Job: keep the windings off the ends of a servo motor's stator, and carry the wire round each tooth. One design serves both ends, so 24,000 a year. Heights are from the stack's end face.

- Stack: 80 mm outside, 39 mm bore, 12 teeth 5.2 mm wide between radii 21 and 35.6 mm, with a 3.1 mm notch in its edge.
- Slot liners, 0.5 mm thick, lie on the teeth and stand out 3 mm; their ends must be covered.
- Coils: 0.82 mm wire, needle wound, between radii 22.8 and 35.1 mm. They must not slide off the tooth.
- Slot wedges slide in lengthwise after winding. Their heads lie between radii 21.5 and 22.75 mm, start 3.15 mm off each tooth's middle and stand out 6 mm.
- Bare iron to wire: at least 3 mm along any surface.
- Rear end: a circuit board rests at 11.5 mm and has three 1.8 mm holes at radius 37.3 mm, at 68°, 188° and 292°, counterclockwise seen from the rear, with the stack's notch at 270°.
- Front end: 17 mm free outside radius 35 mm, 9.5 mm inside it. Housing bore 79 mm.
- Winding 130 °C, cut-out at 150 °C; resin impregnated.

The winding's heat and the thin sections point to PPS with 40% glass, injection moulded.

The base is a toothed ring 3 mm thick and 78 mm across that repeats the stack's slots, so the liners pass through it and end flush with its top. A crown 0.8 mm high on each tooth then covers their ends. It is 6.2 mm wide, tooth plus two liners, and its rounded edges lead the wire round the corner. The teeth are cored from below to a 1.5 mm wall, so they do not sink.

Two cheeks, 1.3 mm thick, hold each coil. The outer one is 12 mm wide and rises 6 mm above the base, because the coil is thickest there. The inner one is 4.5 mm wide and rises 3.5 mm.

Three standoffs end at 11.5 mm with 1.6 mm pegs for the board. At the front they stay unused and reach 13.7 mm, inside the free 17 mm.

The model, in FreeCAD:

```python
"""End insulator."""

import FreeCAD as App
import Part
from FreeCAD import Vector
from math import cos, radians, sin, tan

OUTER_DRAFT = 1
INNER_DRAFT = 2
TEETH = 12
STATOR_BORE = 39
TOOTH_W, SLOT_FROM, SLOT_TO, SLOT_MOUTH, SLOT_R = 5.2, 21, 35.6, 2.4, 0.5
INDEX_W = 3.1
INDEX_R = 38.2
LINER_T = 0.5
LINER_OUT = 3  # past each end of the stack; every path from wire to iron is at least this long
INSULATOR_D, INSULATOR_WALL, CROWN_T, CHEEK_T, CHEEK_H = 78, 1.5, 0.8, 1.3, 6
INNER_CHEEK_W, INNER_CHEEK_H, OUTER_CHEEK_W = 4.5, 3.5, 12
STANDOFF_D, STANDOFF_H, STANDOFF_R, PEG_D, PEG_H = 3, 11.5, 37.3, 1.6, 2.2
STANDOFF_TURNS = (68, 188, 292)  # uneven, so that the board goes on one way only
COIL_FROM = 22.8
TOOTH_PITCH = 360 / TEETH
INSULATOR_T = LINER_OUT + CROWN_T
WOUND_W = TOOTH_W + 2 * LINER_T
Z = Vector(0, 0, 1)


def polar(r, angle):
    return r * cos(radians(angle)), r * sin(radians(angle))


def lean(depth, angle):
    return depth * tan(radians(angle))


PEGS = [polar(STANDOFF_R, turn) for turn in STANDOFF_TURNS]


def section(*points):
    """Half a section to revolve about z, from (diameter, z)."""
    corners = [Vector(d / 2, 0, z) for d, z in points]
    return Part.Face(Part.makePolygon(corners + corners[:1]))


def bore(points):
    return section((0, points[0][1]), *points, (0, points[-1][1]))


def rounded(points, radius):
    """The closed wire through these corners, each rounded to the radius."""
    arcs = []
    for before, p, after in zip(points[-1:] + points[:-1], points, points[1:] + points[:1]):
        back = (before - p).normalize()
        ahead = (after - p).normalize()
        half = back.getAngle(ahead) / 2
        inward = (back + ahead).normalize()
        middle = p + inward * (radius / sin(half) - radius)
        arcs.append((p + back * (radius / tan(half)), middle, p + ahead * (radius / tan(half))))
    edges = []
    for arc, following in zip(arcs, arcs[1:] + arcs[:1]):
        edges.append(Part.Arc(*arc).toShape())
        edges.append(Part.LineSegment(arc[2], following[0]).toShape())
    return Part.Wire(edges)


def rectangle(x1, y1, x2, y2, z=0):
    return [Vector(x1, y1, z), Vector(x2, y1, z), Vector(x2, y2, z), Vector(x1, y2, z)]


def on_each_tooth(shape):
    return [shape.rotated(Vector(), Z, i * TOOTH_PITCH) for i in range(TEETH)]


def slot_line(x, off=0):
    """The point, x along the tooth, that lies so far off the middle of the slot beside it."""
    return Vector(x, lean(x, TOOTH_PITCH / 2) - off / cos(radians(TOOTH_PITCH / 2)), 0)


def other_side(points):
    """The same points on the next tooth, mirrored in the middle of the slot."""
    turn = App.Rotation(Z, TOOTH_PITCH)
    return [turn.multVec(Vector(p.x, -p.y, 0)) for p in reversed(points)]


def slot_corners(reach):
    """One slot, between the tooth on +x and the next, with its mouth drawn in to the radius reach."""
    side = [slot_line(reach, SLOT_MOUTH / 2), slot_line(SLOT_FROM, SLOT_MOUTH / 2),
            Vector(SLOT_FROM, TOOTH_W / 2, 0), Vector(SLOT_TO, TOOTH_W / 2, 0)]
    return [*side, slot_line(SLOT_TO), *other_side(side)]


def toothed_ring(outside, inside, notch, height):
    up = Vector(0, 0, height)
    slot = Part.Face(rounded(slot_corners(STATOR_BORE / 2 - 3), SLOT_R)).extrude(up)
    index = Part.Face(rounded(rectangle(-notch / 2, -INDEX_R - notch, notch / 2, -INDEX_R), 0.3)).extrude(up)
    # The seams of the cylinders fall in the notch and in a slot, so that they split no face
    ring = Part.makeCylinder(outside / 2, height).rotated(Vector(), Z, -90)
    hole = Part.makeCylinder(inside / 2, height).rotated(Vector(), Z, TOOTH_PITCH / 2)
    return ring.cut(hole).cut(on_each_tooth(slot) + [index])


def pocket_outline(z, inset):
    """The slot-shaped outline of the pocket under a tooth, drawn in by the inset."""
    end_r = TOOTH_W / 2 - INSULATOR_WALL
    x1, x2, r = COIL_FROM + end_r, SLOT_TO - end_r, end_r - inset
    return Part.Wire([
        Part.LineSegment(Vector(x1, -r, z), Vector(x2, -r, z)).toShape(),
        Part.Arc(Vector(x2, -r, z), Vector(x2 + r, 0, z), Vector(x2, r, z)).toShape(),
        Part.LineSegment(Vector(x2, r, z), Vector(x1, r, z)).toShape(),
        Part.Arc(Vector(x1, r, z), Vector(x1 - r, 0, z), Vector(x1, -r, z)).toShape(),
    ])


def cheek_outline(x, width, z, inset):
    corners = rectangle(x + inset, -width / 2 + inset, x + CHEEK_T - inset, width / 2 - inset, z)
    return rounded(corners, 0.4 - inset)


heel = COIL_FROM - CHEEK_T
insulator = toothed_ring(INSULATOR_D, STATOR_BORE + 0.6, INDEX_W + 0.2, LINER_OUT)

# A rounded crown on each tooth covers the liners' ends and carries the wire round the corner
crown = Part.makeBox(SLOT_TO - heel + CHEEK_T / 2, WOUND_W, CROWN_T, Vector(heel - 0.2, -WOUND_W / 2, LINER_OUT))
shoulders = [e for e in crown.Edges
             if e.CenterOfMass.z > INSULATOR_T - 0.01 and abs(e.CenterOfMass.y) > WOUND_W / 2 - 0.01]
crown = crown.makeFillet(CROWN_T - 0.1, shoulders)
insulator = insulator.multiFuse(on_each_tooth(crown))

pocket_h = INSULATOR_T - INSULATOR_WALL
pocket = Part.makeLoft([pocket_outline(0, 0), pocket_outline(pocket_h, lean(pocket_h, INNER_DRAFT))], True, True)
insulator = insulator.cut(on_each_tooth(pocket))

# Cheeks keep each coil on its tooth, and out of the wedges' way
cheeks = []
for x, width, height in ((heel, INNER_CHEEK_W, INNER_CHEEK_H), (SLOT_TO + 0.1, OUTER_CHEEK_W, CHEEK_H)):
    foot = cheek_outline(x, width, LINER_OUT, 0)
    top = cheek_outline(x, width, LINER_OUT + height, lean(height, OUTER_DRAFT))
    cheeks += on_each_tooth(Part.makeLoft([foot, top], True, True))

# Standoffs with pegs for the connection board
standoff = bore([(STANDOFF_D, LINER_OUT), (STANDOFF_D - 0.3, STANDOFF_H), (PEG_D, STANDOFF_H),
                 (PEG_D - 0.1, STANDOFF_H + PEG_H - 0.4), (PEG_D - 0.6, STANDOFF_H + PEG_H)]).revolve(Vector(), Z, 360)
standoffs = [standoff.translated(Vector(x, y, 0)) for x, y in PEGS]

result = insulator.multiFuse(cheeks + standoffs).removeSplitter()
Part.show(result)
```
